A stack of sheet is raised by a hanging screw and four 30 mm columns. This piece sits on the cabinet's deck and guides them all. Datum: deck surface and screw axis.

Columns at (±43, ±43) run in pressed bushes, 38 outside. The screw, 40 over its thread, reaches 5 above the deck. Above that it is carried by a bearing 52 x 20.6, flush with the piece's top under a retainer with four M6 screws on a 68 circle, on the axes. Two buffers, 25 tall with M6 studs, stand at (±72, 0); the lifted plate must land on them 85 above the deck. Deck threads: M8 at (±92, ±92).

Keep clear of tool holes beyond x ±107. The bearing carries 4 kN downward, and 16 kN if the lift runs into this piece from below. 30 a year.

Five bores must be parallel and in position, so I machine them in one setting from a 6061 block, 210 square, and anodise it. The width stays 2 inside the tool holes.

The height is settled by the buffers: 85 - 25 = 60. It also guides each column over twice its diameter.

The bearing seat is 51.98 wide, a light press fit, and 20.6 deep, so the retainer keeps the outer ring from rising. Below it a 44 bore clears the thread by 2 and leaves a shoulder of 4. That ring is about 600 mm², so 16 kN gives 27 MPa, which 6061-T6 stands.

Between the bearing seat and each bush bore there are 15.8 of metal. All fitted bores have a lead-in for pressing.

The M8 screw heads are sunk at the corners. The M6 threads for the retainer and buffers are blind, 14 deep.

The model, in FreeCAD:

```python
"""Guide block."""

import math
import FreeCAD as App
import Part
from FreeCAD import Vector

SIDES = (-1, 1)


def corners(dx, dy):
    return [(sx * dx / 2, sy * dy / 2) for sx in SIDES for sy in SIDES]


def on_circle(d, start=45):
    return [(d / 2 * math.cos(math.radians(start + a)), d / 2 * math.sin(math.radians(start + a))) for a in range(0, 360, 90)]


def on_face(points, z):
    return [Vector(x, y, z) for x, y in points]


PITCH = {4: 0.7, 5: 0.8, 6: 1, 8: 1.25, 10: 1.5, 12: 1.75, 16: 2}
CLEARANCE = {4: 4.5, 5: 5.5, 6: 6.6, 8: 9, 10: 11, 12: 13.5, 16: 17.5}
COUNTERBORE = {6: (11, 7), 8: (15, 8), 10: (18, 11), 12: (20, 12.5)}
LEAD_IN = 0.5
GUIDE_W, GUIDE_T, GUIDE_R, GUIDE_BORE, GUIDE_BOLTS, GUIDE_BUFFERS = 210, 60, 12, 44, corners(184, 184), [(-72, 0), (72, 0)]
COLUMNS = corners(86, 86)
BUSH_D = 38
THRUST_D, THRUST_T, THRUST_GRIP = 52, 20.6, 0.02  # 3205 double-row angular contact bearing in an N7 seat
RETAINER_BOLTS = on_circle(68, 0)


def drill(places, d, depth):
    return [Part.makeCylinder(d / 2, depth, p - Vector(0, 0, depth)) for p in places]


def clear(places, size, depth):
    return drill(places, CLEARANCE[size], depth)


def counterbore(places, size, depth):
    return clear(places, size, depth) + drill(places, *COUNTERBORE[size])


def tap_blind(places, size, depth):
    """A blind thread, with its tap drill three pitches deeper."""
    core, deep = round(size - PITCH[size], 1), depth + 3 * PITCH[size]
    tip = 0.3 * core
    tips = [Part.makeCone(0, core / 2, tip, p - Vector(0, 0, deep + tip)) for p in places]
    return drill(places, size, depth) + drill(places, core, deep) + tips


def seat(places, d, depth):
    """A fitted bore with a lead-in."""
    lead_ins = [Part.makeCone(d / 2, d / 2 + LEAD_IN, LEAD_IN, p - Vector(0, 0, LEAD_IN)) for p in places]
    return drill(places, d, depth) + lead_ins


guide = Part.makeBox(GUIDE_W, GUIDE_W, GUIDE_T, Vector(-GUIDE_W / 2, -GUIDE_W / 2, 0))
guide = guide.makeFillet(GUIDE_R, [e for e in guide.Edges if e.BoundBox.ZLength > GUIDE_T / 2])

centre = [Vector(0, 0, GUIDE_T)]
for holes in (
    seat(on_face(COLUMNS, GUIDE_T), BUSH_D, GUIDE_T),
    seat(centre, THRUST_D - THRUST_GRIP, THRUST_T),
    drill(centre, GUIDE_BORE, GUIDE_T),
    counterbore(on_face(GUIDE_BOLTS, GUIDE_T), 8, GUIDE_T),
    tap_blind(on_face(GUIDE_BUFFERS + RETAINER_BOLTS, GUIDE_T), 6, 14),
):
    for hole in holes:
        guide = guide.cut(hole)

result = guide.removeSplitter()
Part.show(result)
```
